Each wheel of a small tracked robot is a pair of 2 mm discs held 15 mm apart by three hexagon standoffs, 4.7 mm across flats, on a 16 mm circle. The part wanted sits between the discs at the centre and holds two 4 x 8 x 3 mm ball bearings, which must also stand out at both ends to centre the discs' 8.1 mm bores. A loose tube, 5.8 mm in diameter and 11.1 mm long, lies between the inner rings, and an M4 axle screw is pushed through it at assembly. The standoffs may stand at any angle about their own axes. Tightening the axle must not load the balls endwise. A wheel carries up to 22 N, in dust. With eight wheels to a robot, 8,000 are needed a year.

The standoffs set the outside diameter. Their corners come within 5.3 mm of the axis, so a 10 mm hub clears them by 0.3 mm however they are turned. At 15 mm long it is trapped between the discs and needs no fastening. It is turned from 6061-T6 bar.

Each bearing seat is 2 mm deep, so the 3 mm bearing stands out by 1 mm and centres its disc. The seats' shoulders are then 11 mm apart. The tube is 0.1 mm longer, which keeps the second bearing off its shoulder.

The two seats differ on purpose. One is 7.99 mm, for a press fit up to the shoulder; the other is 8.02 mm, so its bearing can slide to where the tube puts it. Two tight seats could trap an end load in the balls.

The 6.2 mm bore holds the loose tube within 0.2 mm of the axis, so the axle screw finds its way through. Chamfers of 0.3 mm lead the bearings in.

The part in FreeCAD (millimetres):

```python
"""Wheel hub. The tight seat is at z = 0."""

import FreeCAD as App
import Part
from FreeCAD import Vector

WHEEL_GAP = 15
HUB_D, HUB_BORE, SEAT_DEPTH = 10, 6.2, 2  # the bore keeps the loose tube within 0.2 of the axis for the screw's tip
TIGHT_SEAT_D, SLIDING_SEAT_D = 7.99, 8.02  # the inner bearing is pressed to its shoulder (N7) and the outer one floats (F7)
EDGE = 0.3

hub = Part.makeCylinder(HUB_D / 2, WHEEL_GAP)
hub = hub.makeChamfer(EDGE, [e for e in hub.Edges if isinstance(e.Curve, Part.Circle)])
hub = hub.cut(Part.makeCylinder(HUB_BORE / 2, WHEEL_GAP))
for z, direction, seat_d in ((0, Vector(0, 0, 1), TIGHT_SEAT_D), (WHEEL_GAP, Vector(0, 0, -1), SLIDING_SEAT_D)):
    end = Vector(0, 0, z)
    hub = hub.cut(Part.makeCylinder(seat_d / 2, SEAT_DEPTH, end, direction))
    hub = hub.cut(Part.makeCone(seat_d / 2 + EDGE, seat_d / 2, EDGE, end, direction))

result = hub.removeSplitter()
Part.show(result)
```
